Two cross pieces, 226 mm apart, carry the front and middle of a passenger seat. I want one design for both.

Take x from the middle of the seat and z from the floor. Each piece fits between steel frame members with inner faces at x ±282. The plywood seat board rests on it at z 632 and is held by M6 screws from below at x ±240. Under the front piece a thin panel has its top at z 607, with 13 mm openings below those screws. At the middle piece the frame post beside it is 25 mm deep, and your part should not stand out from it. Two thin speaker leads must cross the middle piece at x ±150, z 619.5.

A heavy rider on the seat's front edge puts 1,820 N on the front piece. We build 120 a year.

Between panel and seat board there are 25 mm, and the post is 25 mm deep, so a square tube fills the room. I take 25 x 25 x 2 in S235, sawn to 564 mm and welded at both ends. With 1,820 N spread along it, a simple beam sees 104 MPa. If it all bears in the middle, that becomes 209 MPa, still below the 235 MPa yield.

Each seat screw has a 6.6 mm hole in the top wall and a 13 mm one in the bottom wall. Head and key pass through the lower hole, and the screw clamps only the top wall, so it can't squeeze the tube.

The speaker leads cross through 9 mm holes at half height, where bending stress is lowest; a grommet guards them. The front piece has these holes too, unused, so that there is only one part to make.

The part in build123d (millimetres):

```python
"""Seat bearer."""

import math
from build123d import *

LEFT = (1, 0, 0)
REAR = (0, 1, 0)
DOWN = (0, 0, -1)
SIDES = (1, -1)  # left, right
HALF = 335
SKIN = 3
PANEL = 2
BULKHEAD = 824
BAY_TOP = 605
WIDE = 50
TUBE = 25
TUBE_WALL = 2
TUBE_R = 3
HEAVY_WALL = 3
POST_X = HALF - SKIN - WIDE / 2
MID_Y = BULKHEAD + PANEL
POST_Y = MID_Y + TUBE / 2
SEAT_Z = BAY_TOP + PANEL + TUBE / 2
BEARER_Y = 612.5
INNER_X = POST_X - WIDE / 2
SEAT_DECK = SEAT_Z + TUBE / 2
SPEAKER_X = 150


def seats(points, way):
    """Places for screws and speaker leads: z points out along way."""
    return [Plane(origin=p, z_dir=way).location for p in points]


def sunk(places, depth, turned=False):
    return [p * Pos(0, 0, -depth) * Rot(180 * turned, 0, 0) for p in places]


SEAT_SCREWS = seats([(s * 240, y, SEAT_DECK - TUBE_WALL) for y in (BEARER_Y, POST_Y) for s in SIDES], DOWN)
SPEAKER_WAYS, SPEAKER_WAY_D = seats([(s * SPEAKER_X, POST_Y + TUBE / 2, SEAT_Z) for s in SIDES], REAR), 9
CUT = Mode.SUBTRACT


def outline(points, radius=0):
    """A sketch through corners (u, v) or (u, v, radius)."""
    corners, spans = [Vector(p[0], p[1]) for p in points], []
    for k, (p, at) in enumerate(zip(points, corners)):
        r, back, on = p[2] if len(p) > 2 else radius, (corners[k - 1] - at).normalized(), (corners[(k + 1) % len(points)] - at).normalized()
        half = math.radians(back.get_angle(on)) / 2
        spans.append((at + back * (r / math.tan(half)), at + (back + on).normalized() * (r / math.sin(half) - r), at + on * (r / math.tan(half))) if r else (at,))
    edges = []
    for span, following in zip(spans, spans[1:] + spans[:1]):
        edges += [Edge.make_three_point_arc(*span)] if len(span) == 3 else []
        edges += [Edge.make_line(span[-1], following[0])] if (span[-1] - following[0]).length > 1e-5 else []
    return Face(Wire(edges))


def oblong(u, v, w, h, radius=0):
    return outline([(u + a * w / 2, v + b * h / 2) for a, b in ((-1, -1), (1, -1), (1, 1), (-1, 1))], radius)


def along_x(sketch, x0, x1, mode=Mode.ADD):
    """Extrudes a sketch in (y, z)."""
    extrude(Plane.YZ.offset(x0) * sketch, amount=x1 - x0, dir=LEFT, mode=mode)


def bore(places, d, depth, start=-0.5, mode=CUT):
    """A round hole under each place, from start down to depth."""
    add([Solid.make_cylinder(d / 2, depth - start, Plane(p * Pos(0, 0, -depth))) for p in places], mode=mode)


def tube_radius(wall):
    return TUBE_R + wall - TUBE_WALL


def tube_section(w, h, wall):
    return oblong(0, 0, w, h, tube_radius(wall)) - oblong(0, 0, w - 2 * wall, h - 2 * wall, tube_radius(wall) - wall)


def cross_tube(half, y, z, deep, high, wall=TUBE_WALL):
    along_x(Pos(y, z) * tube_section(deep, high, wall), -half, half)


def sunk_screw_holes(screws, depth, d=4.5, head=9):
    """A screw's hole in the far wall, and one for its head and key in the near wall."""
    bore(screws, d, HEAVY_WALL + 0.5)
    bore(screws, head, -1, -depth)


with BuildPart() as p:
    cross_tube(INNER_X, BEARER_Y, SEAT_Z, TUBE, TUBE)
    sunk_screw_holes(SEAT_SCREWS[:2], TUBE, 6.6, 13)
    bore(sunk(SPEAKER_WAYS, POST_Y - BEARER_Y), SPEAKER_WAY_D, TUBE + 1)

result = p.part
```
